A mapping drone carries its lidar above the flight controller, leaning 15 degrees forward. This part stands the lidar on the electronics deck. Datum: the deck's top on the drone's axis; -y is forward.

- Lidar: 265 g; four M3 threads 5 mm deep in its base, at (±24, -30.3, 11.0) and (±24, 4.4, 20.4), square to the leaning base.
- Deck: 1.7 mm pilot holes for tapping screws at (±41.6, -24) and (±29.5, 18), reached from above.
- Flight controller: 36 mm square, centred at (0, -13), up to z = 12; its plugs leave to the rear.
- A radio's wall stands at x = 35.8, with a gusset reaching in to x = 29 at y = -17.4. The computer's supports begin at y = 22.
- Load: 4.3 N at full lift, with vibration at 75 Hz.
- 100 a year.

The controller fills the middle and needs its rear open, so the base is a horseshoe 1.5 mm thick round its front and sides. Four 8.5 mm pillars lean with the lidar and end square to its base.

The lidar's threads can only be reached from below. Each pillar therefore has a 6 mm well for the screw's head and leaves 4 mm of nylon under the lidar; an M3 x 8 screw then enters it by 4 mm. Lidar and foot are joined on the bench, and the deck's screws go in from above through 5 mm high bosses outside the pillars.

The 4.3 N is small; stiffness against the 75 Hz matters more. Upright webs join front and rear pillars and run out to the screws, and a low wall closes the front.

Leaning wells and crossing webs would make a costly mould or many milling set-ups. Sintered PA12 gives them in one piece.

CAD program (CadQuery, mm):

```python
"""Lidar foot. A horseshoe round the flight controller, with four leaning pillars; webs join them, and run out to the screws. The deck's top, the brief's datum, lies at z = 282.5 here."""

import math
import cadquery as cq

CLEAR = {2: 2.2, 2.5: 2.7, 3: 3.2}  # ISO 273, fine
PILOT_CLEAR = 2.4
WALL = 1.2  # of all nylon shells
GAP = 0.2  # round a sintered piece


def polar(r, angle):
    return r * math.cos(math.radians(angle)), r * math.sin(math.radians(angle))


TOP = 387
POD_R = 60
LIDAR_TILT = math.radians(15)
LIDAR_AT = cq.Plane(origin=(0, -22, 332), xDir=(1, 0, 0), normal=(0, -math.sin(LIDAR_TILT), math.cos(LIDAR_TILT)))  # the lidar's own origin, 35 above its base
DECK_R = 48
DECK_ANGLES = (30, 90, 150, 210, 330)
DECK_Z = 282.5
DECK_LEG = 7
LIDAR_BASE = -35
LIDAR_SCREWS = [(x, y) for x in (-24, 24) for y in (-18, 18)]  # M3 on 48 x 36
LIDAR_FOOT_T, LIDAR_FOOT_BOSS = 1.5, 5
LIDAR_FOOT_SCREWS = [(side * x, y) for side in (-1, 1) for x, y in (polar(DECK_R, DECK_ANGLES[-1]), (29.5, 18))]  # reached from above


def web(a, b, rows, thick=WALL):
    """An upright wall from one point of the plan toward another; its corners are (distance, z)."""
    along = cq.Vector(*b) - cq.Vector(*a)
    plane = cq.Plane(origin=(*a, 0), xDir=along, normal=along.cross(cq.Vector(0, 0, 1)))
    return cq.Workplane(plane).polyline(rows).close().extrude(thick / 2, both=True)


def lidar_screws(d, start, depth):
    """Cylinders on the lidar's screw axes, from this far below its base."""
    return (
        cq.Workplane(LIDAR_AT)
        .workplane(offset=LIDAR_BASE - start)
        .pushPoints(LIDAR_SCREWS)
        .circle(d / 2)
        .extrude(-depth)
    )


def foot_screws(d, z, height):
    """Upright cylinders on the foot's own screw axes, from this far above the deck."""
    return (
        cq.Workplane("XY", origin=(0, 0, DECK_Z + z))
        .pushPoints(LIDAR_FOOT_SCREWS)
        .circle(d / 2)
        .extrude(height)
    )


# the horseshoe: corners (x, y) or (x, y, radius)
half = [(19.2, -33.2), (41, -26), (41, -21), (28.5, -21, 2), (28.5, 9, 2), (32.5, 16), (30, 21), (19.2, 16, 2), (19.2, -32.5, 1)]
rows = half + [(-x, *rest) for x, *rest in half[::-1]]
plate = (
    cq.Workplane("XY", origin=(0, 0, DECK_Z))
    .polyline([row[:2] for row in rows])
    .close()
    .extrude(LIDAR_FOOT_T)
)
for x, y, *radius in rows:
    if radius:
        corner = cq.selectors.NearestToPointSelector((x, y, DECK_Z + LIDAR_FOOT_T / 2))
        plate = plate.edges("|Z").edges(corner).fillet(radius[0])

# pillars, cut off level with the deck
room = cq.Workplane("XY", origin=(0, 0, DECK_Z)).box(2 * POD_R, 2 * POD_R, TOP - DECK_Z, centered=(True, True, False))
foot = lidar_screws(8.5, 0, 30).intersect(room)

for side in (-1, 1):
    x = side * LIDAR_SCREWS[-1][0]
    foot = (
        foot
        .union(web((x, -29), (x, 0), [(0, DECK_Z), (37, DECK_Z), (37, DECK_Z + 19), (0, DECK_Z + 9)]))
        .union(web((side * 19, -33.2), (side * 41, -26), [(0, DECK_Z), (23, DECK_Z), (23, DECK_Z + LIDAR_FOOT_BOSS), (18, DECK_Z + 9), (0, DECK_Z + 9)], 1.5))
        .union(web((x, 8), (side * 28, 18), [(0, DECK_Z), (10, DECK_Z), (10, DECK_Z + LIDAR_FOOT_BOSS), (7, DECK_Z + 12), (0, DECK_Z + 19)], 2))
    )

front = cq.Workplane("XY", origin=(0, -33.25, DECK_Z)).box(39, 1.5, 9, centered=(True, True, False))
foot = foot.union(front).union(plate).union(foot_screws(DECK_LEG, 0, LIDAR_FOOT_BOSS))

# the foot's screws, with room for their heads and the driver
foot = foot.cut(foot_screws(4.8, LIDAR_FOOT_BOSS, 20 - LIDAR_FOOT_BOSS)).cut(foot_screws(PILOT_CLEAR, 0, LIDAR_FOOT_BOSS))

# the lidar's screws, from below
foot = foot.cut(lidar_screws(CLEAR[3] + GAP, 0, 4)).cut(lidar_screws(6, 4, 23))

result = foot
```
